- Closes one end of a speed controller's housing under a drone motor; both ends take the same piece.
- Datum: the housing's end face, middle of its underside.
- The housing is 44 wide and 22.5 high, with 2 mm walls. Ribs fill both upper inside corners, to 7 mm in from the housing's outer sides and down to a height of 16.5.
- At one end two 4.5 mm leads and a 2 mm one rise from below, centred 12 mm beyond the face, and turn into the housing on a 17 mm radius.
- At the other end the middle 29 mm of the roof is open, from the end face inward. A 2 mm lid lies on the roof over this opening, level with the end face, and slides off over the cap.
- Water must be able to drain out below.
- The motor's underside is 4.5 mm above the housing's roof; other parts lie 5 mm below its floor.
- Sun, rain and dust; no load but vibration.
- 3,600 a year.

At 3,600 a year a mould pays, and ASA stands sunlight. The cap is a box 42 x 24 mm and 23 mm long with 2 mm walls, deep enough for the leads to turn inside it. Its sides have 2° of draft toward the closed end.

An 18 mm wide notch in the underside lets the leads in and the water out. It is open at the mouth and 17 mm long, so it clears leads that reach 14.3 mm out, and it needs no side slide in the mould.

Two small tongues reach 3 mm into the housing. They fit 0.1 mm inside its side walls and just under the corner ribs, so the cap centres itself sideways and can't rise. Nothing keeps it from sinking, so it is pressed up against the ribs while it is glued. The tongues are 0.9 mm thick, which sets their inner faces flush with the cap's inner walls at the mouth. At 1.1 mm each would overhang the cap's hollow by 0.2 mm, and the mould's core would catch behind it. The top is flush with the housing's roof, which keeps it clear of the motor and out of the lid's way.

CAD program (CadQuery, mm):

```python
"""ESC cap. z points out of the housing from its end face, and y up; the origin is 10.5 mm above the middle of the housing's underside."""

import math
import cadquery as cq

ESC_W = 44
ESC_WALL = 2
CAP_L = 23
CAP_W = 42
CAP_H = 24
CAP_WALL = 2
CABLE_NOTCH = 18


def drafted(w, h, r, z0, z1, draft=1.0, at=(0, 0)):
    """A rounded block from z0, narrowing toward z1 by its draft."""
    less = abs(z1 - z0) * math.tan(math.radians(draft))
    sections = []
    for z, cut in ((z0, 0), (z1, less)):
        section = (
            cq.Sketch()
            .rect(w - 2 * cut, h - 2 * cut)
            .vertices()
            .fillet(max(r - cut, 0.3))
            .reset()
        )
        sections.append(section.moved(cq.Location(cq.Vector(at[0], at[1], z))))
    return cq.Workplane("XY").placeSketch(*sections).loft(ruled=True)


def esc_cap_body(wall=0):
    return (
        drafted(CAP_W - 2 * wall, CAP_H - 2 * wall, 3 - 0.6 * wall, 0, CAP_L - wall, 2)
        .faces(">Z")
        .edges()
        .fillet(1.5 - 0.35 * wall)
    )


def make_esc_cap():
    cap = esc_cap_body().cut(esc_cap_body(CAP_WALL))
    cap = cap.cut(drafted(CABLE_NOTCH, 10, 1, 0, 17, 1.5, (0, -CAP_H / 2)))  # way for the leads, and a drain
    for side in (1, -1):  # tongues that centre it in the housing, flush with the hollow so that the mould's core draws
        cap = cap.union(drafted(0.9, 3.4, 0.3, 0, -3, 1, (side * (ESC_W / 2 - ESC_WALL - 0.55), 4.2)))
    return cap


result = make_esc_cap()
```
